Three identical gears link the cranks of a small indoor automaton, so 900 are needed a year. Each sits against a shaft shoulder on a 2.97 mm seat with a flat 1.1 mm from the axis, and meshes at module 0.5 with a 20-tooth brass pinion 3.5 mm wide on 15 mm centres, with an equal gear on 20 mm centres, or with both; on one shaft a crank must also stop against it 11.7 mm from the shoulder. It turns at about 17 rpm with 0.1 N m, must stand 0.25 N m when someone leans on the product, and must be set to the right tooth with a 1.5 mm pin that passes through it into the frame, 7.5 mm from the axis.

The centres fix 40 teeth and a 20 mm pitch diameter. Acetal runs dry and quietly against brass and, at this low speed and load, well enough against itself, and it can be turned and hobbed from bar.

The worst tooth force is 0.25 N m / 10 mm = 25 N. Over the pinion's 3.5 mm face that gives 25 / (3.5 × 0.5 × 0.39) = 37 MPa, which acetal stands for a short time. The gear's own face is 4 mm, so small end errors cost little contact. The teeth are thinned by 0.08 mm for backlash.

A 12 mm hub gives an M2 set screw 4.5 mm of thread between its rim and the bore. That thread in plastic is the weak point at 0.25 N m and has to be tested. A 6 mm nose runs on to 11.7 mm as the crank's stop; the other two shafts do not need it, but one gear then serves all three. The rigging hole lies between hub and tooth roots.

The part in CadQuery (millimetres):

```python
"""Gear."""

from math import acos, cos, pi, radians, sin, tan
import cadquery as cq

WALL_X = -12
MODULE = 0.5
GEAR_Z = 40
BACKLASH = 0.08
GEAR_FACE, GEAR_HUB, GEAR_HUB_D, GEAR_NOSE_D = 4, 4, 12, 6  # the right wire crank stops on the nose of its gear
TIMING_R, TIMING_D = 7.5, 1.5  # a rigging pin through each gear into the frame sets the timing
BORE = 3
BUSH_T = 2
WALL_T = 8
END_PLAY = 0.1
WALL_OUT = WALL_X - WALL_T / 2
POST_OUT = 27.7
GEAR_X = WALL_OUT - BUSH_T - END_PLAY
CRANK_X = POST_OUT + BUSH_T + END_PLAY
GEAR_L = CRANK_X + GEAR_X
SET_D = 2
LEAD_IN = 0.3


def bore(at, d):
    """A hole down from each of the present locations, with a lead-in at its mouth."""
    return at.cskHole(d, d + 2 * LEAD_IN, 90)


def toothed(teeth):
    """Involute teeth, 20 degrees, one of them on +x."""
    pitch, pressure = MODULE * teeth / 2, radians(20)
    base, root, tip = pitch * cos(pressure), pitch - 1.25 * MODULE, pitch + MODULE

    def flank(r, k, side):
        roll = acos(min(base / r, 1))
        fillet_angle = 0.15 * MODULE / r * (r == root)
        angle = 2 * pi * k / teeth + side * ((pi * MODULE / 2 - BACKLASH) / (2 * pitch) + tan(pressure) - pressure - tan(roll) + roll + fillet_angle)
        return r * cos(angle), r * sin(angle)

    wheel = cq.Workplane("XY").moveTo(*flank(root, 0, -1))
    for k in range(teeth):
        wheel = (
            wheel.threePointArc(flank(pitch, k, -1), flank(tip, k, -1))
            .lineTo(*flank(tip, k, 1))
            .threePointArc(flank(pitch, k, 1), flank(root, k, 1))
        )
        if k < teeth - 1:
            wheel = wheel.lineTo(*flank(root, k + 1, -1))
    return wheel.close()


def shaft_seat(body, set_z, hub_d):
    """The bore of a gear or crank, entered from z = 0, and the hole for its set screw, which comes from -x."""
    body = bore(body.faces("<Z").workplane(origin=(0, 0, 0)), BORE)
    return body.cut(cq.Workplane("YZ", origin=(0, 0, set_z)).circle(SET_D / 2).extrude(-hub_d))


gear = (
    toothed(GEAR_Z)
    .extrude(GEAR_FACE)
    .union(cq.Workplane("XY").circle(GEAR_HUB_D / 2).extrude(GEAR_FACE + GEAR_HUB))
    .union(cq.Workplane("XY").circle(GEAR_NOSE_D / 2).extrude(GEAR_L))
)
gear = shaft_seat(gear, GEAR_FACE + GEAR_HUB / 2, GEAR_HUB_D)
gear = bore(
    gear.copyWorkplane(cq.Workplane("XY", origin=(0, 0, GEAR_FACE))).pushPoints([(-TIMING_R, 0)]),
    TIMING_D,
)

result = gear
```
